Job: close the eye side of a filter cartridge in welding glasses, for good, and hold its contents down. Datum: centre of the closing plane; y rearward, z up.

- The front shell's rim is 108 x 51 mm outside with 1.5 mm corners, and 105.6 x 49 mm inside.
- The shell's window, 90 x 34 mm at z -5.5, must stay clear.
- A foam ring round that window reaches x ±48 and down to z -24.3, and pushes rearward on this part.
- A circuit board's rear face lies at y -2.7. It may be held down at x ±28.9, z 19.5, round 1.6 mm holes.
- Coin cells, 9.5 mm across, have their rear at y -0.8, at x ±47.3, z 19.5. A tab 0.15 mm thick lies on it, from the cell's middle inward.
- A 5 mm knob at x -37.5, z 19.5 ends at y 3.3 and is turned by thumbnail.
- Four hooks of the frame, 12 mm wide at x ±33, stand at y 1.1 behind the upper and lower edges. They take 100 N together for 10 s.
- 100,000 a year.

With hooks at 1.1 mm behind the closing plane, the plate can be 1 mm thick and keep 0.1 mm of play. ABS, moulded in two plates, suits a flat part with low ribs and glues to the shell's rim.

The outline repeats the rim, so the hooks catch its full edge, about 25 N each. The window matches the shell's 90 x 34 mm. A 5.8 mm hole leaves 0.4 mm round the knob, which stands 2.3 mm proud for the thumbnail.

Lips 0.7 mm high locate the plate inside the rim with 0.2 mm of play. They stand only at the two ends, beyond x ±48.5, because along the bottom they would land on the foam. Two posts, 2.2 mm across and 2.7 mm high, reach the board and hold it down. A 0.6 mm rib behind each cell leaves it 0.2 mm, and the lip leaves its outer edge 0.1 mm, so the cell can't swing on its tabs.

The part in CadQuery (millimetres):

```python
"""Case back."""

import cadquery as cq

DRAFT = 1
CASE_W, CASE_H, CASE_R = 108, 51, 1.5  # standard 2 x 4 1/4 inch filter and cover plate
CASE_T = 7
CASE_WALL = 1
VIEW_W, VIEW_H, VIEW_Z = 90, 34, -5.5
GLASS_W = 97
RIB_T = 1
END_T = 1.2
LIP_H = 0.7
CASE_PLAY = 0.2  # round the lip, and behind the cells
STRIP_Z = 19.5  # line of knob, board and cells
BOARD_T = 0.8
BOARD_Y = 2.5
POST_X = 28.9
POST_D = 2.2
CELL_T = 2.7
CELL_X = 47.3
POT_X = -37.5
KNOB_HOLE = 5.8
LID_Y = CASE_T - CASE_WALL
CELL_RIB_X, CELL_RIB_L = CELL_X + 1.5, 6

inner_w, inner_h = CASE_W - 2 * (END_T + CASE_PLAY), CASE_H - 2 * (CASE_WALL + CASE_PLAY)

view = (
    cq.Workplane("XZ")
    .center(0, VIEW_Z)
    .rect(VIEW_W, VIEW_H)
    .extrude(-CASE_WALL)
    .edges("|Y")
    .fillet(CASE_R)
)
knob_hole = cq.Workplane("XZ").center(POT_X, STRIP_Z).circle(KNOB_HOLE / 2).extrude(-CASE_WALL)
lid = (
    cq.Workplane("XZ")
    .rect(CASE_W, CASE_H)
    .extrude(-CASE_WALL)
    .edges("|Y")
    .fillet(CASE_R)
    .cut(view)
    .cut(knob_hole)
)

# lip at each end, which locates it inside the rim
lip = (
    cq.Workplane("XZ")
    .rect(inner_w, inner_h)
    .extrude(LIP_H)
    .edges("|Y")
    .fillet(0.5)
    .cut(cq.Workplane("XZ").rect(inner_w - 2 * RIB_T, inner_h - 2 * RIB_T).extrude(LIP_H))
    .cut(cq.Workplane("XZ").rect(GLASS_W, CASE_H).extrude(LIP_H))
)

# a rib behind each cell, and posts that hold the board down
ribs = (
    cq.Workplane("XZ")
    .pushPoints([(CELL_RIB_X, STRIP_Z), (-CELL_RIB_X, STRIP_Z)])
    .rect(END_T, CELL_RIB_L - 1)
    .extrude(LID_Y - BOARD_Y - CELL_T - CASE_PLAY)
)
posts = (
    cq.Workplane("XZ")
    .pushPoints([(POST_X, STRIP_Z), (-POST_X, STRIP_Z)])
    .circle(POST_D / 2)
    .extrude(LID_Y - BOARD_Y - BOARD_T, taper=DRAFT)
)

result = lid.union(lip).union(ribs).union(posts)
```
